This adapter carries a 200 mm lathe chuck on a camlock spindle. Heights run from the spindle flange, angles from the first stud.

- Nose: 63.513 mm (+0.008/0) at the flange, 7.125° a side, 11 mm high. Flange: 117 mm. Both must bear.
- Three studs on 82.6 mm, 120° apart: shank 15.875 mm, M10 x 1, at least 15 mm of thread, 8 kN pull each.
- Beside each, an M6 x 12 socket-head screw on 80 mm, 15.5° clockwise from the spindle side, head sunk. The head lies in a scallop in the stud's shank and keeps the stud from turning.
- Chuck: back face within 26 mm, recess 165 H6 x 5 mm, three M10 threads equally spaced on 180 mm. Its screws enter from the spindle side, heads sunk.
- Locating faces run true within 0.025 mm.
- 3,000 rpm, 150 Nm, 354 Nm of tilt.
- Coolant and chips; wiped and oiled at each mounting.
- 2,000 a year, at low cost.

Two precise faces on each side of a plain disc, at 2,000 a year, suit a grey iron sand casting, stress relieved, turned and then ground. Iron also stretches over the nose more easily than steel.

The socket is 63.513 mm, +0/-0.008, and runs out into a 61 mm bore that clears the nose's 60.76 mm tip. Limits of +0.003/-0.005 would give the largest socket 0.003 mm of play on the smallest nose, so there the taper would not bear; the same band set 0.003 mm lower closes that play. The tightest pair then overlaps by 0.016 mm. Stretching the plate over the nose takes about 19 MPa on 1,800 mm² of taper and, with friction of 0.15, some 10 kN of the studs' 24 kN, so the flange bears too. A seat raised 3 mm keeps the ground area to the flange's 117 mm.

Stud thread sets the thickness. An 8 mm counterbore and 3.1 mm cone leave 16.9 mm of M10 x 1 in 28 mm. The M6 thread starts 2 mm below its counterbore, or it would break into the stud's.

The spigot, 165 h6, is 4.5 mm high, so the chuck bears on the ring face 23.5 mm from the flange. An undercut clears the wheel. Counterbores 11 mm deep sink the M10 heads but leave only 1.5 mm of rim outside them. The wall from stud counterbore to socket is as thin, and thinner still at its chamfered top, so it needs testing. The rim's chamfer is 0.5 mm, which leaves a flat 0.7 mm wide outside the M10 counterbores. A 2 mm chamfer would cut 0.5 mm into them and leave a sharp edge where hands hold the plate.

The model, in FreeCAD, draws the socket at its upper limit.

```python
"""Back plate.

z = 0 is the spigot's end and the spindle side is up: the spindle flange,
from which the brief's heights run, bears at z = 28.
"""

import math

import FreeCAD as App
import Part
from FreeCAD import Vector

OUTER_D = 200
THICKNESS = 28
RIM_CHAMFER = 0.5  # leaves a flat outside the chuck screws' counterbores
BACK_CHAMFER = 1  # rim and bore on the chuck side
CORNER_R = 0.5
EDGE_BREAK = 0.3
SEAT_D = 117
STEP_D = 123
STEP_H = 3
STEP_SLOPE = 35
TAPER_D = 63.513  # in the plane of the seat; +0/-0.008 on the diameter, all along the cone
TAPER_ANGLE = 7.125  # a side
MOUTH_CHAMFER = 0.8
BORE_D = 61  # clears the tip of the nose
HOLE_COUNT = 3
STUD_CIRCLE = 82.6
STUD_BORE_D = 16.2
STUD_BORE_DEPTH = 8
STUD_THREAD = 10
SINK_ANGLE = 90
LOCK_CIRCLE = 80
LOCK_ANGLE = -15.5  # from the stud
LOCK_BORE_D = 11
LOCK_BORE_DEPTH = 7
LOCK_RELIEF_D, LOCK_RELIEF_DEPTH = 6.6, 2  # the thread starts below it, clear of the stud's counterbore
DRILL_POINT = 140
LOCK_THREAD, LOCK_PITCH = 6, 1
LOCK_THREAD_DEPTH = 16  # below the counterbore: 2 of relief, 11 of full thread and 3 of run-out
LOCK_DRILL_DEPTH = 17.5  # below the counterbore
SPIGOT_D = 165
SPIGOT_H = 4.5  # clears the floor of the recess by 0.5
SPIGOT_CHAMFER = 0.5
UNDERCUT_W, UNDERCUT_DEPTH, UNDERCUT_ANGLE = 0.9, 0.3, 45  # clears the chuck's corner and the wheel's
RELIEF_DEPTH, RELIEF_ANGLE = 0.1, 3  # the undercut runs on into the ring face
SCREW_CIRCLE = 180
SCREW_ANGLE = 60  # midway between the studs
SCREW_HOLE_D = 11
SCREW_BORE_D = 17
SCREW_BORE_DEPTH = 11
DISC_TOP = THICKNESS - STEP_H
SLOPE_H = (STEP_D - SEAT_D) / 2 * math.tan(math.radians(STEP_SLOPE))
TAPER_DEPTH = (TAPER_D - BORE_D) / 2 / math.tan(math.radians(TAPER_ANGLE))
UNDERCUT_D = SPIGOT_D - 2 * UNDERCUT_DEPTH
UNDERCUT_RAMP = UNDERCUT_DEPTH / math.tan(math.radians(UNDERCUT_ANGLE))
RELIEF_D = UNDERCUT_D + 2 * RELIEF_DEPTH / math.tan(math.radians(RELIEF_ANGLE))
STUD_FLOOR = THICKNESS - STUD_BORE_DEPTH
LOCK_FLOOR = THICKNESS - LOCK_BORE_DEPTH
STUDS = (STUD_CIRCLE / 2, HOLE_COUNT, 0)
LOCKS = (LOCK_CIRCLE / 2, HOLE_COUNT, LOCK_ANGLE)
SCREWS = (SCREW_CIRCLE / 2, HOLE_COUNT, SCREW_ANGLE)
OVERCUT = 1  # the hole tools run past the faces


def at(d, z):
    """The point of a half section at diameter d and height z."""
    return Vector(d / 2, 0, z)


def rounded(corner, before, after, radius):
    """The arc that rounds a corner between its two neighbours."""
    u = (before - corner).normalize()
    v = (after - corner).normalize()
    w = (u + v).normalize()
    half = u.getAngle(v) / 2
    setback = radius / math.tan(half)
    middle = corner + w * (radius / math.sin(half) - radius)
    return Part.Arc(corner + u * setback, middle, corner + v * setback).toShape()


def turned(edges):
    """The solid of a closed half section turned about Z."""
    return Part.Face(Part.Wire(edges)).revolve(Vector(0, 0, 0), Vector(0, 0, 1), 360)


def sink_depth(large_d, small_d, angle):
    """The height of a cone between two diameters."""
    return (large_d - small_d) / 2 / math.tan(math.radians(angle / 2))


def hole_tools(points, bore_d, top, radius, count, start):
    """Hole tools on a circle: the points run from the axis up to the counterbore's floor."""
    edge_break = sink_depth(bore_d + 2 * EDGE_BREAK, bore_d, SINK_ANGLE)
    spread = OVERCUT * math.tan(math.radians(SINK_ANGLE / 2))
    points = points + [
        at(bore_d, top - edge_break),
        at(bore_d + 2 * (EDGE_BREAK + spread), top + OVERCUT),
        at(0, top + OVERCUT),
    ]
    tool = turned(Part.makePolygon(points + points[:1]).Edges)
    tool.translate(Vector(radius, 0, 0))
    return [
        tool.rotated(Vector(0, 0, 0), Vector(0, 0, 1), start + i * 360 / count)
        for i in range(count)
    ]


# Turned body
undercut = rounded(
    at(UNDERCUT_D, SPIGOT_H + RELIEF_DEPTH),
    at(UNDERCUT_D, SPIGOT_H - UNDERCUT_W + UNDERCUT_RAMP),
    at(RELIEF_D, SPIGOT_H),
    CORNER_R,
)
step = rounded(
    at(STEP_D, DISC_TOP),
    at(OUTER_D, DISC_TOP),
    at(STEP_D, THICKNESS - SLOPE_H),
    CORNER_R,
)
rim = Part.makePolygon([
    undercut.Vertexes[-1].Point,
    at(RELIEF_D, SPIGOT_H),
    at(OUTER_D - 2 * BACK_CHAMFER, SPIGOT_H),
    at(OUTER_D, SPIGOT_H + BACK_CHAMFER),
    at(OUTER_D, DISC_TOP - RIM_CHAMFER),
    at(OUTER_D - 2 * RIM_CHAMFER, DISC_TOP),
    step.Vertexes[0].Point,
])
hub = Part.makePolygon([
    step.Vertexes[-1].Point,
    at(STEP_D, THICKNESS - SLOPE_H),
    at(SEAT_D, THICKNESS),
    at(TAPER_D + 2 * MOUTH_CHAMFER, THICKNESS),
    # the mouth's chamfer is measured along the taper
    at(
        TAPER_D - 2 * MOUTH_CHAMFER * math.sin(math.radians(TAPER_ANGLE)),
        THICKNESS - MOUTH_CHAMFER * math.cos(math.radians(TAPER_ANGLE)),
    ),
    at(BORE_D, THICKNESS - TAPER_DEPTH),
    at(BORE_D, BACK_CHAMFER),
    at(BORE_D + 2 * BACK_CHAMFER, 0),
    at(SPIGOT_D - 2 * SPIGOT_CHAMFER, 0),
    at(SPIGOT_D, SPIGOT_CHAMFER),
    at(SPIGOT_D, SPIGOT_H - UNDERCUT_W),
    at(UNDERCUT_D, SPIGOT_H - UNDERCUT_W + UNDERCUT_RAMP),
    undercut.Vertexes[0].Point,
])
plate = turned([undercut] + rim.Edges + [step] + hub.Edges)

# Stud seats: counterbore, coned floor and thread
studs = hole_tools(
    [
        at(0, -OVERCUT),
        at(STUD_THREAD, -OVERCUT),
        at(STUD_THREAD, STUD_FLOOR - sink_depth(STUD_BORE_D, STUD_THREAD, SINK_ANGLE)),
        at(STUD_BORE_D, STUD_FLOOR),
    ],
    STUD_BORE_D,
    THICKNESS,
    *STUDS,
)

# Lock screw seats: counterbore, relief and blind thread
relief_floor = LOCK_FLOOR - LOCK_RELIEF_DEPTH
locks = hole_tools(
    [
        at(0, LOCK_FLOOR - LOCK_DRILL_DEPTH),
        at(LOCK_THREAD - LOCK_PITCH, LOCK_FLOOR - LOCK_DRILL_DEPTH),
        at(LOCK_THREAD - LOCK_PITCH, LOCK_FLOOR - LOCK_THREAD_DEPTH),
        at(LOCK_THREAD, LOCK_FLOOR - LOCK_THREAD_DEPTH),
        at(LOCK_THREAD, relief_floor - sink_depth(LOCK_RELIEF_D, LOCK_THREAD, DRILL_POINT)),
        at(LOCK_RELIEF_D, relief_floor),
        at(LOCK_RELIEF_D, LOCK_FLOOR),
        at(LOCK_BORE_D, LOCK_FLOOR),
    ],
    LOCK_BORE_D,
    THICKNESS,
    *LOCKS,
)

# Chuck screw holes: counterbore and clearance hole
screws = hole_tools(
    [
        at(0, -OVERCUT),
        at(SCREW_HOLE_D, -OVERCUT),
        at(SCREW_HOLE_D, DISC_TOP - SCREW_BORE_DEPTH),
        at(SCREW_BORE_D, DISC_TOP - SCREW_BORE_DEPTH),
    ],
    SCREW_BORE_D,
    DISC_TOP,
    *SCREWS,
)

for tool in studs + locks + screws:
    plate = plate.cut(tool)

result = plate.removeSplitter()
Part.show(result)
```
